- A marker carousel in a drawing robot must settle at the same three angles every time, despite backlash in its gears. This part presses into its notches.
- Origin at the fixing screw, 2.2 mm, on a flat post top; mm, seen from above.
- The carousel's axis is at (−26, 22). Its ring has a radius of 21.7 and is 2.5 high, from 0.8 below the post top to 1.7 above it, with three V notches 1 deep whose flanks lie 35° to the tangent.
- A fixed stop, rising 1.6 above the post top, stands from x −5.9 to −3.9 and y −0.2 to 1.2.
- The carousel drags with up to 10 mN m. Its motor gives 50, and must turn it out of a notch in either direction.
- Friction on the ring about 0.2.
- 40,000 a year.

The force has a narrow window. To centre against 10 mN m, 1.3 N gives 1.3 × tan 24° × 21 mm = 12. Leaving the notch, the spring stiffens to about 1.5 N and needs 1.5 × tan 46° × 21 = 33, plus drag: 43 of the motor's 50.

A single bent wire does it. Spring steel 0.8 mm thick, on an arm about 26 mm long, is soft enough that 0.6 mm of climb adds little force. At 1.5 N the stress is highest in the eye. The tail, held 3.9 mm from the screw's axis, presses the stop with 1.5 × 26 / 3.9 = 10 N, and the eye's far side lies 5.5 mm from there: 10 × 5.5 N mm / 0.050 mm³, times 1.23 for the tight bend, is about 1,350 MPa, which spring wire with a tensile strength of some 2,000 MPa stands.

The eye, bent to 1.6 mm, goes round the screw, and a 6 mm tail lies against the stop, so the arm can't swing away. In place, the arm runs along the ring's tangent to a nose whose sides have the notch's 35°, so it works alike both ways. The eye is closed further than it sits, which gives the preload. With the eye bent to only 180°, the nose would just touch the ring's rim and not press at all. Arm, eye and tail together give about 0.34 N/mm, so 1.5 N on the rim takes 1.5 / 0.34 = 4.4 mm at the nose, or 10° over the 26 mm arm. So the eye is bent to 190°, and the program draws the wire free, as it is bent. On the first wires the angle must still be trimmed until the nose presses with 1.3 N in a notch.

The part in CadQuery (millimetres):

```python
"""Detent spring."""

import math
import cadquery as cq

DETENT_R = 21.7
NOTCH_FLANK = 35
WIRE_D = 0.8
WIRE_EYE = 1.6
PRELOAD_TURN = 10  # degrees by which the free eye is closed further than it sits
WIRE_TAIL = 6
WIRE_NOSE = 1.6
DETENT_SCREW = (26, -22)


def detent_path():
    """The spring wire as it is bent, free of load: (feed, then bend to the left in degrees, radius), from its tail. In place it runs along the ring's tangent to a nose with the notches' flanks.."""
    rise = (-DETENT_R - WIRE_D / 2) - (DETENT_SCREW[1] - WIRE_EYE)
    turn = math.radians(NOTCH_FLANK)
    flank = (rise - 2 * WIRE_NOSE * (1 - math.cos(turn))) / math.sin(turn)
    run = DETENT_SCREW[0] - 2 * WIRE_NOSE * math.sin(turn) - flank * math.cos(turn)
    return [(WIRE_TAIL, -180 - PRELOAD_TURN, WIRE_EYE), (run, -NOTCH_FLANK, WIRE_NOSE), (flank, 2 * NOTCH_FLANK, WIRE_NOSE), (2, 0, 0)]


def make_detent_spring():
    """The origin is on the screw's axis at the wire's mid-height, 0.4 above the post top."""
    x, y, heading = -WIRE_TAIL, WIRE_EYE, 0.0
    path = cq.Workplane("XY").moveTo(x, y)
    for feed, bend, radius in detent_path():
        x, y = x + feed * math.cos(heading), y + feed * math.sin(heading)
        path = path.lineTo(x, y)
        if bend:
            r = math.copysign(radius, bend)
            cx, cy = x - r * math.sin(heading), y + r * math.cos(heading)
            middle = heading + math.radians(bend) / 2
            heading += math.radians(bend)
            x, y = cx + r * math.sin(heading), cy - r * math.cos(heading)
            path = path.threePointArc((cx + r * math.sin(middle), cy - r * math.cos(middle)), (x, y))
    return (
        cq.Workplane("YZ", origin=(-WIRE_TAIL, WIRE_EYE, 0))
        .circle(WIRE_D / 2)
        .sweep(path.wire(), transition="transformed")
    )


result = make_detent_spring()
```
